A folded bracket under a hospital bed has two parallel cheeks that carry a swinging wheel arm. Their rear corners need tying together so that they neither spread nor close.

- The cheeks' inner faces are 107.5 mm apart. Each cheek is 3 mm thick.
- Each has a 6.6 mm hole, in line with the other. The nearest sheet edge is 7 mm from the hole's centre.
- Assume that the whole sideways shove on the wheel, 420 N, can push or pull along the part.
- Nothing turns or slides on it.
- The underside of the bed is wiped daily with disinfectant.

We need 3,000 a year.

The cheeks need a fixed distance and a pull in both directions. A round spacer with a thread in each end does both, so I use 12 mm bright bar in free-cutting steel 11SMnPb30, cut to 107.5 mm, chamfered and tapped on a lathe.

The 6.6 mm holes suit M6 screws. At 420 N the thread's 20 mm² sees 21 MPa, so clamping, not the shove, sizes the ends. Inside the 0.5 mm chamfer, each end face keeps about 60 mm² around the hole. A 9 kN preload presses on it with 150 MPa.

A radius of 6 mm stays within the 7 mm of sheet around the hole. The threads are 18 mm deep; an M6 × 16 screw through the 3 mm cheek uses 13 mm. Since nothing runs on the bar, its surface needs no grinding. Zinc plating protects it from the cleaning.

CAD program (FreeCAD, mm):

```python
"""Rear bar."""

import FreeCAD as App
import Part
from FreeCAD import Vector

SHEET = 3
BRACKET_W = 113.5
CHEEK_IN = BRACKET_W / 2 - SHEET
BAR_D, BAR_THREAD, BAR_TAPPED = 11.96, 6, 18
LEAD = 0.5

length = 2 * CHEEK_IN

# a lead-in chamfer on each outside edge
bar = Part.makeCylinder(BAR_D / 2, length)
bar = bar.makeChamfer(LEAD, [e for e in bar.Edges if isinstance(e.Curve, Part.Circle)])

for z in (0, length - BAR_TAPPED):
    bar = bar.cut(Part.makeCylinder(BAR_THREAD / 2, BAR_TAPPED, Vector(0, 0, z)))

result = bar
Part.show(result)
```
